Rear half of the case of a withdrawable four-pole breaker, 630 A at 415 V. Datum: middle of its rear face; X right, Y up, Z forward.
- It holds four pole cassettes at X ±22.5 and ±67.5, each 32 mm wide, from Y −42 to 102 and back to Z 3.
- Below each cassette sits a transformer, 36.4 mm wide, at Y −64.5. Below that, a sensing coil 40 mm across lies at Y −94 to −86, and the conductor's sleeve ends in a bulkhead, 36 mm wide and 2.2 mm thick, at Y −104 to −101.8.
- Two rods cross all four poles and turn 17 mm from an axis at Y 30, Z 33. Two fixed rods, 6 mm thick, cross them at Y 4, Z 63.3 and at Y 72, Z 67.
- The mechanism straddles the pole at X 22.5 and needs a room 60 mm wide, back to Z 54. Between Y −4 and 54 its flanges and cranks reach farther, back to Z 15.
- An interlock's slide, 6 × 3.5 mm, passes out through the rear at X 45, Y −53.5. The rocker that pushes it stops on the base at X 45, Y −40 to −35. Its bracket is screwed on from behind at X 45, Y −65 and at X 87, Y −22.
- Copper plugs pass out at Y ±122. Their necks are 22 mm thick; behind the case they have 26 mm square collars, 6 mm deep. They must not turn while M10 screws are tightened to 30 N m.
- The inner cover seats at Z 74, up to Y ±107, and the terminal covers at Z 86 beyond that. Pole covers slide in at Y ±130.15, back to Z 15, on tongues 35.4 mm across, which taper from 3 mm thick at Z 86 to 1.6 mm at Z 15.
- Steel side plates stand at X ±96. Their tabs, 2.5 mm thick, reach in behind the case to X ±67. They carry posts at X ±77, Y 82 and −77, whose rivet heads stand 1.3 mm into the case.
- Poles are insulated for 8 kV impulse. Copper runs hot, with an estimated loss of 150 W.
- 10,000 a year.

The walls have to insulate four poles and stay stiff beside hot copper, so I compression-mould the base in glass polyester (BMC).

Each pole gets its own bay, 33.8 mm wide at the mouth. Draft of 0.6° narrows it to 32.3 mm at the floor, close round the 32 mm cassette. The walls between bays would be 45 − 33.8 = 11.2 mm thick at the mouth. Cores from the rear leave about 2.8 mm on each side. Beside the grooves of the sleeves' bulkheads they would leave only 0.8 mm. That may not fill, and arc gas could break through it. So the lowest cores end at Y −107, short of these grooves, which leaves 2.9 mm. At the transformers the bays widen to 41.8 mm, which still leaves a 3.2 mm wall. From Y −4 to 54 the walls are cut away, so that the rods can pass and turn.

Each plug's collar sits in a square recess, 26.4 mm across and 5 mm deep, which takes the tightening torque. The rims of these recesses also stand between neighbouring collars for all but their last millimetre.

Pads reach out to the side plates and have pockets for the nuts.

The rocker's stop stands in a core, and draft narrows it toward the rear, where the core is widest. A stop 7.4 mm wide at Z 50 would leave a slit on each side, up to 0.4 mm wide and 20 mm deep, and steel that thin would break in the mould. So the stop is 8.4 mm wide at Z 50, and runs into the walls all the way.

The model, in FreeCAD:

```python
"""Base."""

import math

import FreeCAD as App
import Part
from FreeCAD import Vector

DRAFT = 0.6
PITCH = 45
POLES = [PITCH * (i - 1.5) for i in range(4)]
WALLS, MECH_X = [-PITCH, 0, PITCH], POLES[2]
HALF_W = 92.5
HALF_H = 138
COVER_H = 107
FLOOR = 3
BASE_Z = 74
END_Z = 86
TERMINAL_Y = 122
MOUNT_Y = 117.5
STRIP_SCREW_Y = 127
GROOVE_Y = 133.7
POLE_COVER_Z = 15
MOUNTS = [(x, s * MOUNT_Y) for s in (1, -1) for x in (-PITCH, PITCH)]
CASE_SCREWS = [(x, y) for x in WALLS for y in (-99.5, 99.5)]
TONGUE_Y = 130.15
MOUNT_SEAT = 62
CORED_Z = 58
PILOT = 2.9
CT_Y = -64.5
BULKHEAD_Y = -101.8
BULKHEAD_T = 2.2
SENSOR_Y = -94
ROTOR_Y, ROTOR_Z = 30, 33
CASSETTE_L = 72
WAIST = 26.3
SEAL_U = 62
BAR_T = 8
BAR_V = 14
PLUG_D = 22
PLUG_COLLAR = 26
PIVOT_Y = 32
SHEET = 2.5
BEND_R = 2
ALIGN = [(-28, 2.3), (40, 6)]
YOKE_X = 30
INTERLOCK = (PITCH, -53.5)
ROCKER = (-43, -15)
PLATE_X = 96
TAB_L = 27
POSTS, POST_X = (82, -77), 77
PLATE_SCREW = (-2, 7)
NUT_X = 93.5
BRACKET_SCREWS = [(PITCH, -65), (87, -22)]
BAR_Z = {1: ROTOR_Z - BAR_V - BAR_T, -1: ROTOR_Z + BAR_V}  # rear face of the upper and of the lower conductor


def block(x0, x1, y0, y1, z0, z1, draft=DRAFT):
    """A block from z0 to z1, narrowing as it goes."""
    x0, x1 = sorted((x0, x1))
    inset = abs(z1 - z0) * math.tan(math.radians(draft))
    low, high = (0, inset) if z1 > z0 else (inset, 0)
    # the wedge rises along y, and is then stood up along z
    wedge = Part.makeWedge(
        x0 + low, min(z0, z1), -y1 + low, -y1 + high, x0 + high,
        x1 - low, max(z0, z1), -y0 - low, -y0 - high, x1 - high,
    )
    return wedge.rotated(Vector(0, 0, 0), Vector(1, 0, 0), 90)


def rounds(points, d, z0, z1, draft=DRAFT):
    """Round bosses or holes, d across at z0."""
    h = abs(z1 - z0)
    axis = Vector(0, 0, 1 if z1 > z0 else -1)
    if draft:
        end = d / 2 - h * math.tan(math.radians(draft))
        return Part.Compound([Part.makeCone(d / 2, end, h, Vector(x, y, z0), axis) for x, y in points])
    return Part.Compound([Part.makeCylinder(d / 2, h, Vector(x, y, z0), axis) for x, y in points])


def placed(shape, places):
    """Copies of a shape at places (x, y, angle)."""
    return Part.Compound([
        shape.rotated(Vector(0, 0, 0), Vector(0, 0, 1), a).translated(Vector(x, y, 0)) for x, y, a in places
    ])


base = block(-HALF_W, HALF_W, -HALF_H, HALF_H, 0, END_Z)
seal = ROTOR_Y + SEAL_U
cuts = [block(-95, 95, -COVER_H - 0.1, COVER_H + 0.1, END_Z, BASE_Z)]

places = [(x, 0, 0) for x in POLES]  # each pole has a bay of its own, whose walls back the cassette
cuts += [
    placed(block(-16.9, 16.9, -60, ROTOR_Y + CASSETTE_L + 0.9, BASE_Z, FLOOR), places),
    placed(block(-20.9, 20.9, SENSOR_Y - 1.5, CT_Y + 7, BASE_Z, FLOOR), places),  # transformer chamber
    placed(block(-16, 16, BULKHEAD_Y - 1, SENSOR_Y, BASE_Z, FLOOR), places),
    # grooves of the cassette's rib and the sleeve's bulkhead
    placed(block(-18.9, 18.9, seal - 2.4, seal + 2.4, BASE_Z, FLOOR), places),
    placed(block(-18.9, 18.9, BULKHEAD_Y - BULKHEAD_T - 0.85, BULKHEAD_Y + 0.85, BASE_Z, FLOOR), places),
]
cuts += [
    block(-88.4, 88.4, -4, 54, BASE_Z, FLOOR),  # room for rods and mechanism
    block(-88.4, 88.4, PIVOT_Y + ALIGN[1][0] - 3.5, PIVOT_Y + ALIGN[1][0] + 3.5, BASE_Z, 63.5),
    block(MECH_X - YOKE_X, MECH_X + YOKE_X, -52, 86, BASE_Z, 54),
]
places = [(x, 0, a) for x in POLES for a in (0, 180)]
cuts += [
    placed(block(-15.5, 15.5, 93, 135.3, END_Z, FLOOR), places),  # terminal chambers
    placed(block(-15.5, 15.5, 125, 142, END_Z, POLE_COVER_Z), places),
    # grooves of the pole covers
    placed(block(-18.6, 18.6, TONGUE_Y - 1.65, TONGUE_Y + 1.65, END_Z, POLE_COVER_Z), places),
]
places = [(x, 0, a) for x in (-2 * PITCH, *WALLS, 2 * PITCH) for a in (0, 180)]
cuts.append(placed(block(-4, 4, GROOVE_Y, 142, END_Z, 0), places))  # grooves for phase barriers
places = [(x, 0, 0) for x in WALLS]
# the walls are cored from the rear, clear of the bulkheads' grooves
for y0, y1 in ((-122, -107), (-46, -28), (-25, -7), (57, 84), (98, 122)):
    cuts.append(placed(block(-3.6, 3.6, y0, y1, 0, CORED_Z if abs(y0) > 80 else 50), places))
cuts += [
    rounds([(x, s * STRIP_SCREW_Y) for x in WALLS for s in (-1, 1)], PILOT, END_Z, END_Z - 13, 0),
    rounds([(x, s * MOUNT_Y) for x in WALLS for s in (-1, 1)], 9.6, END_Z, MOUNT_SEAT),
    rounds(MOUNTS, 5.5, MOUNT_SEAT, CORED_Z),
]
for tool in cuts:
    base = base.cut(tool)

key = PLUG_COLLAR / 2 + 0.2
for s, a in ((1, 0), (-1, 180)):
    places = [(x, s * TERMINAL_Y, a) for x in POLES]
    base = base.fuse(placed(block(-19, 19, -17.5, 17, 0, -5), places))  # shrouds, which key the plugs' collars
    base = base.cut(placed(block(-key, key, -key, key, -5, 0), places))
    base = base.fuse(placed(block(-8.5, 8.5, -14.5, -7.5, FLOOR, BAR_Z[s]), places))  # seats of the conductors
    base = base.cut(rounds([(x, s * TERMINAL_Y) for x in POLES], PLUG_D + 0.4 + 0.021 * BAR_Z[s], BAR_Z[s], 0))

base = base.fuse(block(-88, 88, seal - 3, seal + 3, FLOOR, ROTOR_Z - WAIST))  # seat of the cassettes
base = base.cut(rounds(CASE_SCREWS, PILOT, BASE_Z, BASE_Z - 13, 0))
# stop of the rocker, wide enough to run into the walls of its core all the way
base = base.fuse(block(PITCH - 4.2, PITCH + 4.2, ROCKER[0] + 3, ROCKER[0] + 8, 50, 0))
boss = rounds(BRACKET_SCREWS[:1], 8.5, FLOOR, 15)
# turned so that the seam of the cone is buried in the wall
base = base.fuse(boss.rotated(Vector(*BRACKET_SCREWS[0], 0), Vector(0, 0, 1), 90))
base = base.cut(rounds(BRACKET_SCREWS, PILOT, 0, 12.5, 0))

# guide of the interlock's slide, with a funnel
for tool in (
    block(-8, 8, -6, 4.5, BASE_Z, 40),
    block(-3.7, 3.7, -2.45, 2.45, 40, 0),
    block(-4.6, 4.6, -3.1, 3.6, 40, 37, 25),
):
    base = base.cut(tool.translated(Vector(*INTERLOCK, 0)))

y, z = PLATE_SCREW
for s in (-1, 1):
    # pad of the side plate, with a pocket for its nut
    base = base.fuse(block(s * 84, s * PLATE_X, y - 8, y + 8, 0, 15))
    base = base.cut(block(s * (NUT_X - 7.3), s * (NUT_X + 0.1), y - 5.3, y + 5.3, 0, z + 5.9))
    for post in POSTS:
        # lug over the tip of the plate's tab
        base = base.fuse(block(s * (POST_X - 14), s * (POST_X - 7), post - 7, post + 7, 0, -7))
        base = base.cut(
            block(s * (PLATE_X - BEND_R - TAB_L - 0.3), s * POST_X, post - 8, post + 8, 0, -SHEET - 0.2, 0)
        )
        # room for the posts' rivets
        base = base.cut(block(s * (POST_X - 7), s * 95, post - 7, post + 7, 0, 1.6))
    base = base.cut(Part.makeCylinder(3.3, 16, Vector(s * 91 - 8, y, z), Vector(1, 0, 0)))

result = base.removeSplitter()
Part.show(result)
```
